- When the slider of a linear guide is taken off its base, nothing holds the loaded row of 3 mm balls in its open groove. This part must keep them there, and stay in place while the slide runs.
- Datum: the ball row's centreline at the slider's mid-length; x points away from the slider.
- In service it travels inside a slot in the fixed raceway, 1.5 mm wide, with its bottom at x = 2.8. The balls reach x = 1.5, and plastic scoops at both ends reach x = 2.
- The end caps' outer faces are 39 mm from mid-length. Each has a groove 1 mm wide and 0.6 deep, which runs inward to x = -4.15. A rubber wiper closes it.
- Load: only the weight of the balls, and handling.
- Greased; 2,400 a year.

Between the scoops at x = 2 and the slot's bottom at 2.8 there is room for a wire and little else. I use 0.6 mm stainless spring wire, centred at x = 2.35. That clears the scoops by 0.05 mm and the bottom by 0.15 mm. A loose ball can move out only 0.55 mm before it meets the wire.

The wire is bent into a long, shallow U. The straight part is 77.4 mm between the legs' centres, so the legs lie flush in the grooves of the caps. Each leg is 6 mm long and the wiper traps it, so the part needs no fastener. The bends have a 1 mm radius on the centreline. Spring temper keeps the long span straight after handling.

The model, in build123d:

```python
"""Ball retainer. The origin lies on the straight part's centreline at mid-length, which is at x = 2.35 from the ball row."""

from build123d import *

SLIDER_L = 64
CAP_T = 7
WIRE_D = 0.6
WIRE_LEG = 6
WIRE_R = 1
RIGHT = (1, 0, 0)
WIRE_HALF = SLIDER_L / 2 + CAP_T - WIRE_D / 2

with BuildPart() as wire:
    with BuildLine() as way:
        FilletPolyline((-WIRE_LEG, -WIRE_HALF), (0, -WIRE_HALF), (0, WIRE_HALF), (-WIRE_LEG, WIRE_HALF), radius=WIRE_R)
    with BuildSketch(Plane((-WIRE_LEG, -WIRE_HALF, 0), z_dir=RIGHT)):
        Circle(WIRE_D / 2)
    sweep(path=way.line)

result = wire.part
```
